Tools are bolted to the end of a robot arm by an ISO 9409-1-50-4-M6 face, and behind that face sits a small circuit board. This part provides both. Measured from the tool face, a ring closes it 30 mm up. The ring is 76 mm across, with a spigot of 55.96 mm, 1.5 mm long, and twelve M2 screws on a 64 mm circle, from 15° in 30° steps, that reach 5 mm in. The round board is 53 mm across and needs 15 mm of height with its spacers and plugs. It is held by three M2.5 screws on a 44 mm circle at 0°, 115° and 245°. An M8x1 socket with a 10 mm flange points sideways at 180°, 22.5 mm up. The joint twists or tilts the part with up to 34 N·m. Splashes must stay out. 2,000 are needed a year.

A pot turned from 6061 bar gives the tool a solid floor and the board a closed room.

The standard sets the face: a 63 mm boss, a 31.5 mm recess, four M6 threads and a 6 mm pin hole on a 50 mm circle. At 34 N·m an M6 screw takes up to 4 × 34 / (4 × 0.05) = 680 N.

The floor is 13 mm thick, and 7 mm above the recess, which is 6 mm deep. The M6 threads are 8 mm deep, and with the tap's run-out 3.4 mm of metal still separates them from the electronics. No hole leads from the tool face into the room.

The room is 56 mm wide and 17 mm deep, so the board has 1.5 mm all round. The wall is 10 mm thick. It holds the M2 threads for the ring, and gives the M8x1 socket a long thread with an 11 mm spot face on the round outside.

Metal on bare metal would let splashes creep in under the ring and the socket's flange. Both are therefore fitted on a thin bead of alkoxy-cure silicone, which doesn't corrode the board's copper. Under the ring it goes outside the screws, where the rim is 4.4 mm wide, and they are tightened while it is wet, so that metal still meets metal. To change the board, the ring's bead is cut and a new one laid.

The model, in build123d:

```python
"""Tool body. The origin is the last wrist centre: the tool face lies at z = -94 and looks down, and the room opens upward."""

from dataclasses import dataclass
from math import cos, dist, radians, sin
from types import SimpleNamespace
from build123d import *

TOOL_FACE = 94  # from the last wrist centre
EDGE = 0.4  # lead-in chamfer on turned edges
REAM_RUN_OUT = 0.6
PITCH = {2: 0.4, 2.5: 0.45, 3: 0.5, 4: 0.7, 6: 1, 8: 1.25}
FINE = 1  # pitch of the M8 connector (IEC 61076-2-104) and of the solenoids' noses
COUPLING = 11  # from a housing's shoulder to the rim of the next port
RECESS = 5  # depth of a port's centring recess, and thickness of the keyhole plate in it
SPANNER_GAP = 5  # the lane for an open-ended spanner 4 thick
RING_THICK = 1.5
PORT_RIM = 2.5
WALL = 3
PLATE_LIP = 1.5
TRACK_RELIEF = 0.06  # the front bearing slips over the seal's track
PRELOAD_GAP = 0.8  # room of the wave washer
LINING = 0.8
HUB_FLANGE = 1.5
KEY_LENGTH = 8
PIN_CLEAR = 0.5
PIN_CROWN = 2
BOARD_THICK = 1.6
OUTPUT_RING, OUTPUT_RING_GAP = 2.5, 1.3  # the output encoder ring, and its distance under the board


def polar(radius, angle):
    return (radius * cos(radians(angle)), radius * sin(radians(angle)))


def evenly(count, first=0):
    return [first + 360 * k / count for k in range(count)]


def pairs(count, apart):
    return [angle + side * apart / 2 for angle in evenly(count) for side in (-1, 1)]


def circle(diameter, angles):
    return [polar(diameter / 2, angle) for angle in angles]


class Module(SimpleNamespace):
    """One size of joint. Z is its axis and points to the cap; the side port points along X from the origin."""

    __hash__ = object.__hash__

    def __init__(m, **sizes):
        super().__init__(**sizes)
        m.spigot_d = m.port_d - 2 * PORT_RIM
        m.lip_d = m.port_d - 2 * RING_THICK
        m.room_d = m.barrel_d - 2 * WALL
        m.sleeve_bore = m.stator_d - 2
        m.shaft_bore = m.tube_d + 1
        m.track_d = m.journal - TRACK_RELIEF
        m.guide_d = m.pin_d + 2
        m.pin_length = m.guide + 0.5
        m.motor_ring = m.neck_d  # the brake cover lifts off over it
        m.rib_angles = evenly(m.gear_screws, 180 / m.gear_screws)
        m.step = m.nose + COUPLING + m.port  # to the axis of the next module
        # Levels along the axis, from the output to the cap.
        m.z_mate = -m.nose - COUPLING
        m.z_face = m.z_mate - RECESS
        m.z_spline = m.z_mate + SPANNER_GAP
        m.z_flange_back = m.z_spline + 1.5  # its collar centres on the circular spline
        m.z_inner_ring = m.z_spline + m.spline_w
        m.z_outer_ring = m.z_inner_ring + 1
        m.z_hat = m.z_outer_ring + m.gear_w
        m.z_rollers = m.z_hat - m.gear_w / 2 + 1
        m.z_plate = m.z_hat + m.hat_w
        m.z_seat = m.z_plate + m.plate
        m.z_wave = m.z_spline + 0.5
        m.z_wave_back = m.z_wave + m.spline_w + 4
        m.z_nose_seal = m.z_face + 3
        m.z_shaft_front = m.z_nose_seal + 0.3
        m.z_shaft_nose = m.z_nose_seal + m.seal_w + 0.4
        m.z_clip_room = m.z_wave - m.clip_t - 0.4
        m.z_seal = m.z_plate + PLATE_LIP
        m.z_washer_seat = m.z_seal + m.seal_w + 0.5
        m.z_front_bearing = m.z_washer_seat + PRELOAD_GAP
        m.z_stack_back = m.z_stack + m.stack
        m.z_deck = m.z_stack_back + m.winding + 3
        m.z_cover = m.z_deck + m.plate
        m.z_hub = m.z_cover + 1 - PLATE_LIP
        m.z_rear_bearing = m.z_hub - m.bearing_w
        m.z_bearing_boss = m.z_rear_bearing - m.snap_t - 1.5
        m.z_sleeve = m.z_hub + 0.4
        m.z_star_top = m.z_cover_top - m.cover_plate - 1.5
        m.z_star = m.z_star_top - m.star_t
        m.z_preload_ring = m.z_star - LINING - m.star_t
        m.z_slip_spring = m.z_preload_ring - m.spring_fitted
        m.z_pin_top = m.z_star - PIN_CLEAR
        m.z_guide_top = m.z_star - LINING
        m.z_pin_floor = m.z_guide_top - m.guide - REAM_RUN_OUT
        m.pin_spring_fitted = m.z_pin_top - PIN_CROWN - m.z_pin_floor
        m.z_neck = m.z_star_top + LINING + HUB_FLANGE
        m.z_motor_ring = m.z_cover_top + 1
        m.z_hub_end = m.z_motor_ring + 4
        m.z_tube_bearing = m.z_hub_end - m.tube_bearing_w
        m.z_shaft_end = m.z_tube_bearing - 1
        m.z_key = m.z_shaft_end - 1.5 - KEY_LENGTH / 2
        m.z_board = m.z_cover_top + m.spacer
        m.z_board_top = m.z_board + BOARD_THICK
        m.z_output_ring = m.z_board - OUTPUT_RING_GAP - OUTPUT_RING
        m.z_tube_end = m.z_output_ring + OUTPUT_RING - 0.3
        m.z_pillar_top = m.z_cover_top + m.pillar
        m.inner_spots = [(-5, -m.inner_spacers), (5, -m.inner_spacers)]


SMALL = Module(
    name="Small", barrel_d=78, port_d=76, nose=43, port=48.5, rim=31, top=60, blend=4, arch=20,
    screw=3, coupling_circle=62, coupling_angles=[a for a in evenly(12) if a % 180], keyhole=7, twist=10, spanner_room=16.2, tightened=1.2,
    spoke=6, spoke_angles=evenly(12), rib_rings=(12.5, 26), window=12, window_to=21,
    pillar=28, pillar_spots=circle(62, evenly(3, 60)), cap_wall=2.2, cap_flare=7, cap_flat=23, cap_slope=22,
    groove_circle=52.8, spline_circle=44, spline_angles=pairs(3, 36), tube_flange=28, tube_circle=22.5,
    # Strain wave gear, size 14
    gear_size=14, ratio=101, gear_d=70, gear_w=14, gear_circle=64, gear_screws=8, gear_screw=25, hat_w=2.5,
    spline_d=50, spline_w=6, cup_d=36, roller_circle=54, roller=4, rollers=30,
    # Motor and its shaft
    stator_d=52, stator_bore=30, slots=12, poles=14, z_stack=-12, stack=14, winding=4, rotor_bore=20,
    bearing="6803", journal=17, bearing_d=26, bearing_w=5, bearing_preload=40, snap_groove=26.8, snap_t=1.2, plate=3,
    seal_d=23, nose_d=13, nose_seal_d=19, seal_w=3,
    seat_d=15, wave_press=0.02, flats=14, clip_groove=14.3, clip_t=1, hub_bore=16, key=2, key_sunk=1.2,
    tube_d=10, tube_bore=8, tube_bearing="6800", tube_bearing_d=19, tube_bearing_w=5, bush_bore=2.1,
    # Brake and encoders
    sleeve_d=22, sleeve_flats=20, sleeve_groove=21, lining_d=30, neck_d=26, ring_seat=22, star_t=1.21, star_ring=33, star_tip=41, tooth=2.5, tooth_flank=5,
    spring_d=27, spring_free=6.5, spring_fitted=2.5, spring_rate=7.5,
    z_cover_top=26, cover_room=52, cover_plate=3, cover_screw=25, cover_angles=(22.5, 112.5, 247.5, 337.5), notch_r=27.5,
    pin_r=20.5, pin_d=6, pin_bore=3.3, guide=10, pin_spring_d=3, pin_spring_wire=0.2, pin_spring_coils=20, pin_spring_free=16,
    solenoid_r=22, solenoid_d=11, solenoid_h=12, solenoid_thread=6, solenoid_force=0.4, plunger_d=5, rod_d=1.5,
    output_ring=30, reader_chip="iC-MU", pole_width=1.28, chip_r=11.2,
    board_d=68, board_hole=6, spacer=15, spacer_spots=circle(58, (40, 140)), inner_spacers=20, plug_room=(7, 1.5),
    plugs={"J1": (17, 0, 0), "J2": (-21, 0, 90), "J3": (22, -11, 90), "J4": (-15, -12, 45), "J5": (0, 28.5, 270), "J6": (-19, 11, 270), "J7": (20.5, 11, 270)},
    rated=13.5, peak=34, speed=180, motor="0.25 Nm, 0.6 Nm peak, 3050 rpm, 80 W", motor_amps=2.5,
)
TOOL_RING = 10
TOOL_SCREW_CIRCLE = 64
TOOL_ROOM, TOOL_FLOOR = 56, 13
Z_TOOL_BODY = SMALL.z_mate - TOOL_RING
Z_TOOL_FLOOR = TOOL_FLOOR - TOOL_FACE
TOOL_BOSS_D, TOOL_BOSS, TOOL_CIRCLE, TOOL_RECESS = 63, 6.5, 50, 31.5  # ISO 9409-1-50-4-M6
TOOL_SOCKET_Z = -71.5
TOOL_BOARD_SPOTS = circle(44, (0, 115, 245))


def level(z, up=1):
    """The plane at height z, looking up or down."""
    return Plane((0, 0, z), x_dir=(1, 0, 0), z_dir=(0, 0, up))


def flank(radius, angle, z):
    """The plane that looks outward from a round wall; its X runs along the axis."""
    return Plane((*polar(radius, angle), z), x_dir=(0, 0, 1), z_dir=(*polar(1, angle), 0))


def steps(start, *lands):
    """(radius, z) corners of a stepped surface from start; each land is (diameter, the z where it ends)."""
    corners = []
    for diameter, end in lands:
        corners += [(diameter / 2, start), (diameter / 2, end)]
        start = end
    return corners


def profile(outside, inside, edge=EDGE):
    """Half section of a turned piece, with its square outer corners chamfered."""
    loop, corners = outside + inside[::-1], []
    for a, b, c in zip(loop[-1:] + loop, loop, loop[1:] + loop[:1]):
        turn = ((b[0] - a[0]) * (c[1] - b[1]) - (b[1] - a[1]) * (c[0] - b[0])) / dist(a, b) / dist(b, c)
        if edge and turn > 0.99 and b[0] > 0 and min(dist(a, b), dist(b, c)) > 2.3 * edge:
            corners += [tuple(q + (p - q) * edge / dist(end, b) for p, q in zip(end, b)) for end in (a, c)]
        else:
            corners.append(b)
    return corners


def half_section(corners):
    with BuildSketch(Plane.XZ) as half:
        Polygon(*corners, align=None)
    return half.sketch


def turned(corners):
    with BuildPart() as piece:
        revolve(half_section(corners), Axis.Z)
    return piece.part


@dataclass
class Holes:
    """Like holes in one face. kind: drilled, tapped (d is the thread) or reamed; head: a counterbore (diameter, depth); fine: the pitch, if not coarse."""

    name: str
    face: Plane
    spots: list
    d: float
    depth: float
    kind: str = "drilled"
    through: bool = False
    head: tuple = (0, 0)
    sink: float = 0
    fine: float = 0

    @property
    def pitch(self):
        return self.fine or PITCH[self.d]

    @property
    def tap_drill(self):
        return round(self.d - self.pitch, 2)

    def seats(self, lift=0):
        """Where the heads of their screws bear."""
        return [Location(self.face) * Pos(x, y, lift - self.head[1]) for x, y in self.spots]

    def shape(self):
        wall = steps(-self.depth, (self.d, -self.head[1]))
        if self.kind == "tapped" and not self.through:
            wall = steps(-self.depth - 1.6 * self.pitch, (self.tap_drill, -self.depth)) + wall
        if self.head[1]:
            wall += steps(-self.head[1], (self.head[0], 0))
        if self.sink:
            wall[-1:] = [(self.d / 2, (self.d - self.sink) / 2), (self.sink / 2, 0)]
        hole = turned([(0, wall[0][1]), *wall, (0, 0)])
        return [Location(self.face) * Pos(x, y) * hole for x, y in self.spots]


def cut(features):
    """Takes holes and slots out of the piece that is being built."""
    for feature in features:
        add(feature.shape(), mode=Mode.SUBTRACT)


def tool_body_profile():
    return profile(steps(-TOOL_FACE, (TOOL_BOSS_D, TOOL_BOSS - TOOL_FACE), (SMALL.port_d, Z_TOOL_BODY)),
                   steps(-TOOL_FACE, (TOOL_RECESS, 6 - TOOL_FACE), (0, Z_TOOL_FLOOR), (TOOL_ROOM, Z_TOOL_BODY)), 0.6)


def tool_body_features():
    face = level(-TOOL_FACE, -1)
    return [
        Holes("tool threads", face, circle(TOOL_CIRCLE, evenly(4, 45)), 6, 8, "tapped"),
        Holes("tool pin hole", face, circle(TOOL_CIRCLE, [90]), 6.01, 6, "reamed"),
        Holes("ring threads", level(Z_TOOL_BODY), circle(TOOL_SCREW_CIRCLE, evenly(12, 15)), 2, 6, "tapped"),  # a bead of silicone runs outside them
        Holes("board threads", level(Z_TOOL_FLOOR), TOOL_BOARD_SPOTS, 2.5, 4.2, "tapped"),
        Holes("socket thread", flank(SMALL.port_d / 2, 180, TOOL_SOCKET_Z), [(0, 0)], 8, (SMALL.port_d - TOOL_ROOM) / 2 + 0.5, "tapped", True, head=(11, 1), fine=FINE),  # the socket's flange is set in silicone
    ]


corners = tool_body_profile()
features = tool_body_features()

with BuildPart() as piece:
    revolve(half_section(corners), Axis.Z)
    cut(features)

result = piece.part
```
